Volume is 10,000 a year, one to a brake. This is the fixed end plate that a friction disc is pressed against, and it closes the brake into a unit.

Take its inner face as datum, with the shaft axis as centre. The disc rubs on it between radius 24 and 30 mm with 283 N, and passes it up to 3 N m. Three spacers, 7 mm across, carry it at radius 34 mm at 90°, 210° and 330°; M3 screws go through them into the brake's body.

The closed brake is later mounted by three other screws with 7 mm heads, which must pass the plate at radius 34 mm at 30°, 150° and 270°. The shaft's end, with an 18.5 mm clip on it, stands in the plate's middle.

A cover lies 3.95 mm above the datum and leaves 77 mm across. Dry, with lining dust.

Height decides the fastening. A plain M3 pan head is 2.4 mm high, and on a 2.9 mm plate it would reach 5.3 mm, into the cover. So the three 3.4 mm holes are countersunk to 6.72 mm and the screws lie flush, 1.05 mm below it.

The disc needs a flat steel face. I blank DC01 from 3 mm strip, grind both sides to 2.9 mm, then drill and countersink from the outer face, and deburr the holes on the inner one, where a burr would hold the plate off its spacers.

The plate is 76 mm across, which puts metal all round the spacers. Three 8.5 mm notches, open to the rim, let the mounting screws and their heads through with 0.75 mm each side. They reach in to radius 29.75 mm, 0.25 mm under the disc's rim, where a sharp edge would scrape the lining. So I chamfer the notches by 0.2 mm on the inner face, after grinding. With the chamfer they take only about 0.3% of the rubbing area. The 36 mm bore clears the clip widely and stays well inside the rubbing ring.

The part in CadQuery (millimetres):

```python
"""Counter plate. The screws that mount the closed brake pass its three notches."""

import cadquery as cq

CLEAR = {2.5: 2.7, 3: 3.4, 4: 4.5}
BRAKE_D = 76
BRAKE_CIRCLE = 34
HEAD_NOTCH_W = 8.5
BRAKE_SCREW_ANGLES = (30, 150, 270)
SPACER_ANGLES = (90, 210, 330)
PLATE_T = 2.9
PLATE_BORE = 36
COUNTERSINK_D = 6.72
NOTCH_CHAMFER = 0.2


def ring(outside, bore, start, end):
    return (
        cq.Workplane("XY", origin=(0, 0, start))
        .circle(outside / 2)
        .circle(bore / 2)
        .extrude(end - start)
    )


def rim_notches(width, angles):
    return (
        cq.Workplane("XY")
        .polarArray(BRAKE_CIRCLE + width / 2, angles[0], 360, len(angles))
        .slot2D(2 * width, width)
        .extrude(PLATE_T)
    )


plate = ring(BRAKE_D, PLATE_BORE, 0, PLATE_T).cut(rim_notches(HEAD_NOTCH_W, BRAKE_SCREW_ANGLES))
plate = (
    plate.faces("<Z")
    .edges(cq.selectors.RadiusNthSelector(0))
    .chamfer(NOTCH_CHAMFER)  # runs on along the notches' sides; a sharp edge would scrape the lining
)
plate = (
    plate.faces(">Z")
    .workplane(origin=(0, 0, PLATE_T))
    .polarArray(BRAKE_CIRCLE, SPACER_ANGLES[0], 360, len(SPACER_ANGLES))
    .cskHole(CLEAR[3], COUNTERSINK_D, 90)
)

result = plate
```
